The power electronics of a driverless vehicle should be wired on the bench and fitted as one unit, so we need 40 mounting plates a year. Taking one of four M5 threads in the steel deck as datum, the others lie 242 mm across and 331 mm along; a screw head 9.5 mm wide stands 2.75 mm proud at (162, 86), and the free space runs from -26 to 255 across and from -17 to 388 along. On top go a motor driver centred at (68, 78) with two holes, at (28, 16) and (108, 140), two contactors at (193, 98) and (193, 218) with holes 68 apart lengthwise, and a fuse holder at (53, 268) with holes 96 apart lengthwise; all take M4 screws, weigh 1.2 kg together, and the driver gives off heat at 20 A.

The units weigh little, so the plate's thickness comes from its threads. I use 5 mm aluminium 5052-H32, which gives an M4 screw up to 5 mm of thread. Each unit can then be fixed from above, with no nuts beneath. Aluminium also spreads the driver's heat.

The plate is 263 x 355 mm, with its edges 9 to 12 mm outside the fixing holes and 5 mm corner radii. That stays inside the free space on all sides.

Four 5.5 mm holes match the deck's M5 threads. A 12 mm hole at (162, 86) drops over the proud screw head, so the plate lies flat on the deck. The eight M4 threads follow the feet of the driver, the contactors and the fuse holder.

The outline and all holes are laser-cut in one pass, and only tapping remains. There are no bends.

The model, in CadQuery:

```python
"""Power plate, for the deck on the vehicle's right. x runs across and y along; the brief's datum thread is at (137, -148), and the deck's top at z = -5."""

import cadquery as cq

CLEAR = {3: 3.4, 4: 4.5, 5: 5.5, 6: 6.6, 8: 9, 10: 11}  # ISO 273, medium
ARM_X = 299
SPRING_Y = 62
PLATE_X, PLATE_Y, PLATE_T, PLATE_SCREWS = (125, 388), (-160, 195), 5, [(x, y) for x in (137, 379) for y in (-148, 183)]
DRIVER_AT, DRIVER_SCREWS = (205, -70), ((-40, -62), (40, 62))
CONTACTOR_AT, CONTACTOR_SCREWS = ((330, 70), (330, -50)), ((0, -34), (0, 34))
FUSE_AT, FUSE_SCREWS = (190, 120), ((0, -48), (0, 48))


def around(place, pattern):
    return [(place[0] + x, place[1] + y) for x, y in pattern]


threads = around(DRIVER_AT, DRIVER_SCREWS) + around(FUSE_AT, FUSE_SCREWS)
threads += [p for place in CONTACTOR_AT for p in around(place, CONTACTOR_SCREWS)]

result = (
    cq.Workplane("XY")
    .box(PLATE_X[1] - PLATE_X[0], PLATE_Y[1] - PLATE_Y[0], PLATE_T, centered=False)
    .translate((PLATE_X[0], PLATE_Y[0], -PLATE_T))
    .edges("|Z")
    .fillet(5)
    .pushPoints(PLATE_SCREWS)
    .hole(CLEAR[5])
    .pushPoints([(ARM_X, -SPRING_Y)])
    .hole(12)  # clears the screw head that stands proud of the deck
    .pushPoints(threads)
    .hole(4)
)
```
